- Filters the water that leaves a pool robot's debris basket through its rear wall. It must hold back grains of 0.2 mm.
- The basket is moulded in polypropylene, with the mesh already lying on the mould's core.
- Datum: the wall's inner face, which leans by 19°; sizes are measured along it.
- Windows: two rows of four, each up to 46 x 63 mm. Their field is 131 mm high, 180 mm wide at the bottom and 193 at the top.
- The flat of the wall, between its rounded corners, is 189 mm wide just below the windows and 203 just above.
- Water flows outward. Clogged, the mesh may see 0.05 bar.
- Rinsed with a hose; chlorinated water.
- 20,000 a year.

One piece for all eight windows is easier to lay on the core than eight small ones, and the bars between the windows then hold it too.

Polyester cloth with 180 µm openings stops the 0.2 mm grains and stands chlorinated water. It is 0.3 mm thick, so a steel-rule die cuts it cleanly.

The outline is a trapezium, 185 mm wide at the bottom, 199 at the top and 141 high. It overlaps the windows by about 5 mm above and below and 3 mm at the sides, where the plastic bonds into the weave. It also stays about 2 mm inside the flat, because cloth that ran into the rounded corners would crease.

It lies on the inner face, so the flow presses it on the bars instead of peeling it off. A clogged window pushes with 46 x 63 mm x 0.005 MPa = 14 N.

The model, in CadQuery:

```python
"""Rear mesh."""

import cadquery as cq

BASKET_LOW, BASKET_HIGH, BASKET_R, BASKET_WALL = (-33, 105, 163, 227), (152, 115, 161.5, 290.5), 12, 2  # z, half width, front, rear
MESH_T = 0.3
MESH_SPAN = (0.14, 0.86)


def basket_size(z):
    """Half width, front and rear of the basket at that height."""
    t = (z - BASKET_LOW[0]) / (BASKET_HIGH[0] - BASKET_LOW[0])
    return [a + (b - a) * t for a, b in zip(BASKET_LOW[1:], BASKET_HIGH[1:])]


def wall_point(wall, s, t, inset=BASKET_WALL):
    """On the flat of a basket wall: s along it and t up it, both 0 to 1."""
    z = BASKET_LOW[0] + t * (BASKET_HIGH[0] - BASKET_LOW[0])
    w, y0, y1 = basket_size(z)
    x, y = (2 * s - 1) * (w - BASKET_R), y0 + BASKET_R + s * (y1 - y0 - 2 * BASKET_R)
    return cq.Vector(*dict(front=(x, y0 + inset), rear=(-x, y1 - inset), left=(w - inset, y), right=(inset - w, y))[wall], z)


def mesh_plane(wall):
    """The inner face of a wall; its z points into the wall, except on the right."""
    low, high = wall_point(wall, 0, MESH_SPAN[0]), wall_point(wall, 0, MESH_SPAN[1])
    along = wall_point(wall, 1, MESH_SPAN[0]) - low
    normal = along.cross(high - low).normalized()
    origin = low - normal * MESH_T if wall == "right" else low
    return cq.Plane(origin=origin, xDir=along, normal=normal)


def mesh_outline(wall):
    plane = mesh_plane(wall)
    return [plane.toLocalCoords(wall_point(wall, s, t)).toTuple()[:2] for s, t in ((0.01, MESH_SPAN[0]), (0.99, MESH_SPAN[0]), (0.99, MESH_SPAN[1]), (0.01, MESH_SPAN[1]))]


wall = "rear"
z0 = 0.0
z1 = MESH_T

result = cq.Workplane("XY").workplane(offset=z0).polyline(mesh_outline(wall)).close().extrude(z1 - z0)
```
